- Four of these hold the upper deck of a cleaning robot above its base plate, two in front and two behind; 8,000 a year.
- Datum: z 0 on the base plate, y 0 at the post's outer face, y inward.
- The deck's underside is at z 166. Each plate has a hole for one M5 screw at y 17 on the post's centre line, driven from outside the pair of plates.
- Rear posts also hold covers that lie flat on the outer face: M5 screws at z 20 and z 96.
- Front posts locate a cover by a 6 mm peg at z 118, which reaches 5 mm in.
- Load: 200 N down on each post, jolts included. Other parts brace the deck fore and aft.
- Damp air, indoors. The same piece should fit all four places.

What counts here is a flat outer face, threads at both ends and the right height. I fold a channel from 2 mm steel, 44 mm wide and 16 mm deep. The load is hardest on the bare web, 36 mm wide, beside a foot: if all of it comes in at the screw, 200 × 16 = 3.2 N m gives 133 MPa, below the steel's 235.

A foot is bent inward at each end, and the two outer faces of the feet are 166 mm apart. Each carries an M5 clinch nut at y 17, because a 2 mm sheet is too thin to tap for M5 and nobody can hold a loose nut in there.

The face has holes for clinch nuts at z 20 and 96, which only the rear posts need filled, and a 6.6 mm hole at z 118. Every post gets all three holes, so one piece serves front and rear. The side flanges stop 12 mm short of each end to leave the foot bends free. Zinc plating keeps off rust.

The part in build123d (millimetres):

```python
"""Post."""

from build123d import *

X, Y, Z = Vector(1, 0, 0), Vector(0, 1, 0), Vector(0, 0, 1)
SIDES = (-1, 1)
FRONT, REAR = -1, 1
CLEAR = {3: 3.4, 4: 4.5, 5: 5.5, 6: 6.6}  # clearance holes by thread; tapped holes are drawn at the thread's size
CLINCH = {4: 5.4, 5: 6.4}  # holes for clinch nuts; a clinch stud's hole has its thread's size
BAND_SCREW_Z = 124
BASE_Z = 100
BASE_T = 4
BASE_TOP = BASE_Z + BASE_T
DECK_Z = 270
POST_W = 44
POST_FOOT = 17
POST_BOSS_Z = {FRONT: 222, REAR: 200}
SHEET = 2


def at(point, way=Z, x=None):
    return Location(Plane(point, x_dir=x, z_dir=way))


def drill(points, d, way=Z, depth=6):
    """Holes that reach depth to both sides of each point."""
    with Locations(*[at(p, way) for p in points]):
        Hole(d / 2, depth)


def slab(x, y, z):
    """The box between two values of each coordinate."""
    return Solid.make_box(abs(x[1] - x[0]), abs(y[1] - y[0]), abs(z[1] - z[0]), Plane((min(x), min(y), min(z))))


def flange(a, b, out, up, t, reach, angle=90, corner=3):
    """Bends a flange off the sheet's edge a-b (on the hollow face), which leads along out and turns toward up. The inside radius is t; reach is the straight leg."""
    a, b, out, up = Vector(a), Vector(b), Vector(out).normalized(), Vector(up).normalized()
    middle, width, hinge = (a + b) / 2, (b - a).length, out.cross(up)
    turn = Axis(middle + up * t, hinge)
    end = Face.make_rect(width, t, Plane(middle - up * t / 2, x_dir=hinge, z_dir=out))
    with BuildPart() as leg:
        with BuildSketch(Plane(middle, x_dir=out, z_dir=-up)) as flat:
            Rectangle(reach, width, align=(Align.MIN, Align.CENTER))
            if corner:
                fillet(flat.vertices().group_by(Axis.X)[-1], corner)
        extrude(amount=t)
    add([Solid.revolve(end, angle, turn), leg.part.rotate(turn, angle)])


t, height, half = SHEET, DECK_Z - BASE_TOP, POST_W / 2 - 2 * SHEET
with BuildPart() as column:
    add(slab((-half, half), (0, t), (2 * t, height - 2 * t)))
    for s in SIDES:
        flange((s * half, t, 12), (s * half, t, height - 12), X * s, Y, t, 12)
        z = height / 2 + s * (height / 2 - 2 * t)
        flange((-half, t, z), (half, t, z), Z * s, Y, t, 23)
    drill([(0, POST_FOOT, 0), (0, POST_FOOT, height)], CLINCH[5], Z, 3)
    drill([(0, 0, z - BASE_TOP) for z in (BAND_SCREW_Z, POST_BOSS_Z[REAR])], CLINCH[5], Y, 3)
    drill([(0, 0, POST_BOSS_Z[FRONT] - BASE_TOP)], CLEAR[6], Y, 3)

result = column.part
```
